- Three of these lie along a steel delivery slope and carry a sliding book clear of the painted sheet.
- The slope is 262 mm long, measured from its lower bend, and stands at 64°. The inside of the bend has a 1.5 mm radius.
- A shutter's edge stops 7.7 mm above the sheet, between 240 and 244 mm from the bend. As the shutter swings open, its corner dips to 6.5 mm above the sheet, about 232 mm from the bend. It must not touch the guide.
- Each book weighs about 1 kg and may drop onto the slope.
- The guides are joined to the slope for good and coated with it.
- Customers can touch them.
- 36 are needed a year.

A book that lies flat on a painted sheet can cling to it. A round rod touches it along a line only, and has no edge to mark the cover.

The shutter decides the diameter. A 5 mm rod leaves 2.7 mm below the edge of the shut shutter, but only 1.5 mm as the shutter swings past. That is enough for the coating and about 1 mm of weld distortion. An 8 mm rod would jam it.

The rod is 238 mm long. It starts 12 mm above the bend, clear of the fold, and ends 12 mm short of the slope's top. It therefore carries the book past the shutter and almost to the floor of the chute.

Plain S235 bar is sawn to length and welded to the steel slope, which supports it along its whole length. It needs no holes or machining, only a file or grinder at its ends.

Sawn square, both ends would be sharp, though customers can touch them, and the upper one would be a 5 mm step on which a falling book can catch. So the lower end's edge is rounded by 1 mm, and the upper end is bevelled at 30° to the slope, down to the sheet. The bevel takes up the last 8.7 mm of the rod and still falls at 34° from level, so that a book slides on over it. A file breaks its edges by 0.3 mm before welding, and the guide is welded on with the bevel facing away from the sheet.

The model, in FreeCAD:

```python
"""Chute guide."""

import FreeCAD as App
import Part
from FreeCAD import Vector

CHUTE_GUIDE_D = 5
CHUTE_GUIDE_ROUND, CHUTE_GUIDE_BEVEL = 1, 30  # of the lower end's edge; of the upper end, in degrees to the slope


def make_chute_guide():
    """The sheet lies at +y, and the bevel runs down to it. A file breaks the bevel's edges by 0.3, which is not drawn."""
    low, high = 12, 250
    guide = Part.makeCylinder(CHUTE_GUIDE_D / 2, high + 1 - low, Vector(0, 0, low))  # the bevel takes off the extra 1
    guide = guide.makeFillet(CHUTE_GUIDE_ROUND, [e for e in guide.Edges if abs(e.CenterOfMass.z - low) < 0.01])
    bevel = Part.makeBox(10, 30, 10, Vector(-5, -15, 0))
    bevel.Placement = App.Placement(
        Vector(0, CHUTE_GUIDE_D / 2, high), App.Rotation(Vector(1, 0, 0), 90 - CHUTE_GUIDE_BEVEL)
    )
    return guide.cut(bevel)


result = make_chute_guide()
Part.show(result)
```
